In an RC steering servo this compound gear turns on a fixed 1.5 mm pin that stands on a hood 6.3 mm across; the hood's top, a boss 3.1 mm across and 0.25 mm high, is 4.15 mm above the gear's underside, which is the datum. At 9.0 mm centres, all on one side, lie an 11-tooth pinion that drives it (module 0.3, 25 degrees, shift +0.3, from -0.25 to 1.65 mm), a plain-running pinion of 3.7 mm tip radius from 1.7 to 6.85 mm, and the 30-tooth wheel that it drives (module 0.45, 25 degrees, shift -0.2, from 6.85 to 9.95 mm). Reductions are 4.45 and 3 to 1, and the stall torque is 0.085 N m at this gear, and after 2 s the control board cuts it to a third; another wheel turns 0.25 mm below it, and a fixed boss limits it at 10.1 mm. Greased; 100,000 a year.

The hood stands where a normal hub would be, so the gear is a bell. Its bore of 6.9 mm clears the hood by 0.3 mm all round, and its ceiling runs 0.05 mm above the hood's top. The wall is 1.05 mm; at 9.0 mm outside, the bell passes the neighbouring pinion with 0.8 mm.

The ratios give a 49-tooth wheel, 1.45 mm wide, at the foot and a 10-tooth pinion at the top. The pinion carries 0.085 / 0.00225 = 38 N, or 27 N/mm² per module and width. The tooth's form and notch make that about 2.4 times as much at the root, 65 MPa with one tooth bearing, which moist PA6 stands only briefly; the third that lasts gives 22 MPa. A collar of 5.8 mm, wider than the tooth tips, backs the lower ends of its teeth. The rim down to the 1.53 mm bore is 1.06 mm.

PA6 is moulded with both rows of teeth and the bore in one half, and the inside of the bell in the other. The three gate stubs sit in dimples 0.5 mm deep, clear of the wheel below.

CAD program (CadQuery, mm):

```python
"""Gear 2."""

import math
import cadquery as cq


class Mesh:
    def __init__(self, module, pinion, wheel, shift, angle, thinning):
        self.module, self.pinion, self.wheel = module, pinion, wheel
        self.shift, self.angle, self.thinning = shift, angle, thinning


EDGE_R = 0.3
ROOT_R = 0.4
LEAD_IN = 0.3
FINE_LEAD_IN = 0.15
PIN_PLAY = 0.03
END_PLAY = 0.05
STAGE_GAP = 0.25
MESH_2 = Mesh(0.3, 11, 49, 0.3, 25, 0.06)
MESH_3 = Mesh(0.45, 10, 30, 0.2, 25, 0.07)
ADDENDUM, TIP_CLEARANCE, ROOT_RISE = 0.95, 0.2, 0.35  # in modules, like the thinning, which the pinion's tooth gives to the wheel's
BACKLASH = 0.04  # the play of the bearings adds as much again
PIN_D = 1.5
WHEEL_1_W, WHEEL_2_W, WHEEL_3_W, WHEEL_4_W = 0.9, 1.45, 3.1, 4.9
GEAR_1_Z = 24.7
GEAR_2_Z = GEAR_1_Z + WHEEL_1_W + STAGE_GAP
GEAR_3_Z = GEAR_2_Z + WHEEL_2_W + STAGE_GAP
WHEEL_3_Z = GEAR_3_Z + WHEEL_4_W + STAGE_GAP
TRAIN_TOP = WHEEL_3_Z + WHEEL_3_W
BELL_BORE, BELL_D, BELL_T, COLLAR_D, PINION_3_OVERHANG = 6.9, 9.0, 1.2, 5.8, 0.3
GATES, GATE_SEAT_D = 3, 2.0
GATE_2_R = 5.0
GATE_2_SINK = 0.5
HOOD_TOP = 30.0


def tip_radius(mesh, wheel):
    return mesh.module * (ADDENDUM + (mesh.wheel / 2 - mesh.shift if wheel else mesh.pinion / 2 + mesh.shift))


def polar(radius, angle):
    return radius * math.cos(angle), radius * math.sin(angle)


def toothed(mesh, wheel, facing=0):
    """Involute outline with round roots. A pinion turns a tooth, a wheel a gap, toward the angle facing."""
    teeth, shift = (mesh.wheel, -mesh.shift) if wheel else (mesh.pinion, mesh.shift)
    alpha, step = math.radians(mesh.angle), 2 * math.pi / teeth
    base, tip = mesh.module * teeth / 2 * math.cos(alpha), tip_radius(mesh, wheel)
    root = tip - (2 * ADDENDUM + TIP_CLEARANCE) * mesh.module
    foot = root + ROOT_RISE * mesh.module
    thickness = math.pi / 2 + 2 * shift * math.tan(alpha) - (BACKLASH / mesh.module - mesh.thinning if wheel else mesh.thinning)

    def half_angle(radius):
        roll = math.acos(min(base / radius, 1))
        return thickness / teeth + math.tan(alpha) - alpha - math.tan(roll) + roll

    start = max(base, foot)
    radii = [start + (tip - start) * share for share in (0, 0.15, 0.4, 0.7, 1)]
    first = math.radians(facing) + wheel / 2 * step
    outline = cq.Workplane("XY").moveTo(*polar(foot, first - half_angle(foot)))
    for k in range(teeth):
        middle = first + k * step
        rising = [polar(r, middle - half_angle(r)) for r in radii]
        falling = [polar(r, middle + half_angle(r)) for r in reversed(radii)]
        if foot < base:
            outline = outline.lineTo(*rising[0])
        outline = (
            outline.spline(rising[1:], includeCurrent=True)
            .threePointArc(polar(tip, middle), falling[0])
            .spline(falling[1:], includeCurrent=True)
        )
        if foot < base:
            outline = outline.lineTo(*polar(foot, middle + half_angle(foot)))
        outline = outline.threePointArc(polar(root, middle + step / 2), polar(foot, middle + step - half_angle(foot)))
    return outline.close()


def bore(diameter, mouth, floor, lead_in=LEAD_IN):
    """Round hole from z = mouth to z = floor, with a lead-in at its mouth."""
    r, way = diameter / 2, math.copysign(1, floor - mouth)
    corners = [(0, mouth), (r + lead_in, mouth), (r, mouth + way * lead_in), (r, floor), (0, floor)]
    return cq.Workplane("XZ").polyline(corners).close().revolve(360, (0, 0, 0), (0, 1, 0))


def gate_seats(radius, depth):
    """Ring of tapered dimples in a gear's underside, one for each pin gate."""
    cone = cq.Solid.makeCone(GATE_SEAT_D / 2, GATE_SEAT_D / 2 - FINE_LEAD_IN, depth)
    seat = cq.Workplane(obj=cone).faces(">Z").edges().fillet(EDGE_R).val()
    return cq.Workplane("XY").polarArray(radius, 0, 360, GATES).eachpoint(lambda loc: seat.moved(loc))


ceiling, height = HOOD_TOP + END_PLAY - GEAR_2_Z, TRAIN_TOP - GEAR_2_Z
pinion_z = WHEEL_3_Z - PINION_3_OVERHANG - GEAR_2_Z
gear = toothed(MESH_2, True).extrude(WHEEL_2_W)
# Bell over the hood
bell = cq.Workplane("XY", origin=(0, 0, WHEEL_2_W)).circle(BELL_D / 2).extrude(ceiling + BELL_T - WHEEL_2_W)
gear = gear.union(bell).faces(">Z").edges().fillet(0.5)
gear = gear.cut(bore(BELL_BORE, 0, ceiling))
rings = cq.selectors.BoxSelector((-1, -1, WHEEL_2_W - 0.01), (1, 1, ceiling + 0.01))
gear = gear.edges(rings).fillet(ROOT_R)
# Pinion, on a collar that backs its teeth
collar = cq.Workplane("XY", origin=(0, 0, ceiling + BELL_T)).circle(COLLAR_D / 2).extrude(pinion_z - ceiling - BELL_T)
pinion = toothed(MESH_3, False).extrude(height - pinion_z).translate((0, 0, pinion_z))
gear = gear.union(collar).union(pinion)
gear = gear.cut(bore(PIN_D + PIN_PLAY, ceiling, height, FINE_LEAD_IN))
gear = gear.cut(gate_seats(GATE_2_R, GATE_2_SINK))

result = gear
```
